We need the shelf that holds the autopilot and the parachute trigger inside an observation drone's nose, 60 a year. Take the middle of the autopilot's four screw holes as datum. Those holes are 84 mm apart across and 56 mm along, under a 100 × 72 mm box of 240 g. The trigger weighs 60 g; its two holes are 70 mm apart, 45 mm behind the datum. Both units have 2 mm screw ears and are fitted and removed from above with 2.9 × 9.5 mm tapping screws.

The shelf rests on two upright 3 mm plywood bearers, 55 to 58 mm either side of the datum. Each has a tab 40 mm long and 3 mm high, centred on the datum, to glue to. Frames stand 72 mm ahead and 112 mm behind. Landings reach 12 g, at -40 to +50 °C.

The load is light: 0.3 kg at 12 g is 35 N. What shapes the part is six screws that must hold in a thin shelf. Plain 3 mm plywood would give a tapping screw little thread, so I print the shelf in PA12, 3 mm thick, with a 7.5 mm boss under each hole. Shelf and boss together are 9.5 mm deep with a 2.3 mm pilot, and the screw enters 7.5 mm of that after passing the unit's ear.

The plate is 144 mm wide and runs from 52 mm ahead of the datum to 66 mm behind it, so both units stand wholly on it and it clears both frames. Two slots take the bearers' tabs with 0.1 mm of glue all round. The tabs end flush with the top. The corners are rounded to 8 mm. No tool is needed for 60 a year.

CAD program (OpenSCAD, mm):

```openscad
// Tray. x runs to the left, y aft from the tip of the drone's nose, z up from the plate's underside; the brief's datum lies at x = 0, y = 540.

$fn = 96;
eps = 0.01;

LEFT = 1;
RIGHT = -1;
SIDES = [LEFT, RIGHT];
BOND = 0.1;  // glue line
TAPPING_LENGTH = 9.5;
PILOT = 2.3;
BOSS = 7.5;
PLY = 3;
TENON = 40;
BULKHEAD_Y = 468;
BEARER_X = 55;
TRAY_X = 72;
TRAY_REAR = 606;
AUTOPILOT_Y = 540;
AUTOPILOT_HOLES = [84, 56];
TRIGGER = [60, 15, 34];
TRIGGER_Y = 585;

function ears(size) = [for (side = SIDES) [side * (size[0] / 2 + 5), 0]];

AUTOPILOT_SCREWS = [
    for (i = SIDES, j = SIDES)
        [i * AUTOPILOT_HOLES[0] / 2, AUTOPILOT_Y + j * AUTOPILOT_HOLES[1] / 2]
];
TRAY_HOLES = concat(AUTOPILOT_SCREWS, [for (ear = ears(TRIGGER)) [ear[0], TRIGGER_Y]]);

// A cylinder from z0 to z1 on the z axis of each place.
module rounds(places, d, z0, z1) {
    for (place = places)
        translate([place[0], place[1], z0])
            cylinder(d = d, h = z1 - z0);
}

module rounded_rectangle(x0, x1, y0, y1, corner) {
    offset(r = corner)
        offset(delta = -corner)
            translate([x0, y0])
                square([x1 - x0, y1 - y0]);
}

// A mortise or a half lap, with its glue line.
module slot(x, y, size) {
    translate([x, y])
        square([size[0] + 2 * BOND, size[1] + 2 * BOND], center = true);
}

module tray() {
    difference() {
        union() {
            linear_extrude(height = PLY)
                difference() {
                    rounded_rectangle(-TRAY_X, TRAY_X, BULKHEAD_Y + 20, TRAY_REAR, 8);
                    for (side = SIDES)
                        slot(side * (BEARER_X + PLY / 2), AUTOPILOT_Y, [PLY, TENON]);
                }
            rounds(TRAY_HOLES, BOSS, PLY - TAPPING_LENGTH, eps);
        }
        rounds(TRAY_HOLES, PILOT, PLY - TAPPING_LENGTH - eps, PLY + eps);
    }
}

tray();
```
